A balance's weighing pan lifts off for cleaning and must find the same place again. This part is the seat it drops onto, at the top of a sliding pin. Heights are from the plane where a spring presses up on the part.

- Pressed on the pin's stud, 4.02 mm in diameter and 10 mm long. The stud's shoulder lies 5 mm below the datum.
- The spring, 7.6 mm inside and 9 mm outside, is centred by this part and pushes with 5 to 8 N.
- Nothing may reach more than 6.5 mm below the datum.
- The pan's aluminium socket is bored to match, with at most 13 mm at its mouth and 10 mm of depth.
- The pan weighs 0.4 N. A hand may press 14 N on its edge, 45 mm off the axis, and the pan must not tip off.
- Conducts charge away; not magnetic. 3,000 a year.

Tipping decides the shape. 14 N at 45 mm is 630 N mm, which the seat must resist over a height of only 9 mm. A slim cone does it: with 20° included, 12 mm at the base and 8.85 mm at the top, the pan holds if friction reaches about 0.07. A 60° cone would need about 0.45 and could throw the pan off. The slim taper may grip a little after a hard push, which is to be tested.

The part is turned from free-cutting brass, which conducts, is not magnetic and takes a clean taper.

Below the cone a sleeve, 7 mm in diameter and 5 mm long, reaches down to the stud's shoulder. It centres the spring with 0.3 mm of play all round, and the step out to 12 mm is the spring's seat. The bore is 4.00 mm, so the stud grips with 0.02 mm of interference. A small chamfer at the lower end leads it in.

The model, in build123d:

```python
"""Pan cone."""

from build123d import *

CONE_D = 12
CONE_TIP = 8.5
CONE_L = 10
STUD_D = 4
SLEEVE_D = 7
SLEEVE_L = 5


def turned(*profile):
    """A body of revolution about z from (r, z) corners."""
    with BuildPart() as body:
        with BuildSketch(Plane.XZ):
            Polygon(*profile, align=None)
        revolve(axis=Axis.Z)
    return body.part


CONE_H, CONE_TAPER = CONE_L - 1, (CONE_D - CONE_TIP) / CONE_L

bore, sleeve = STUD_D / 2, SLEEVE_D / 2

result = turned((bore, 0.2 - SLEEVE_L), (bore + 0.2, -SLEEVE_L), (sleeve - 0.3, -SLEEVE_L), (sleeve, 0.3 - SLEEVE_L), (sleeve, 0), (CONE_D / 2, 0), ((CONE_D - CONE_TAPER * CONE_H) / 2, CONE_H), (bore, CONE_H))
```
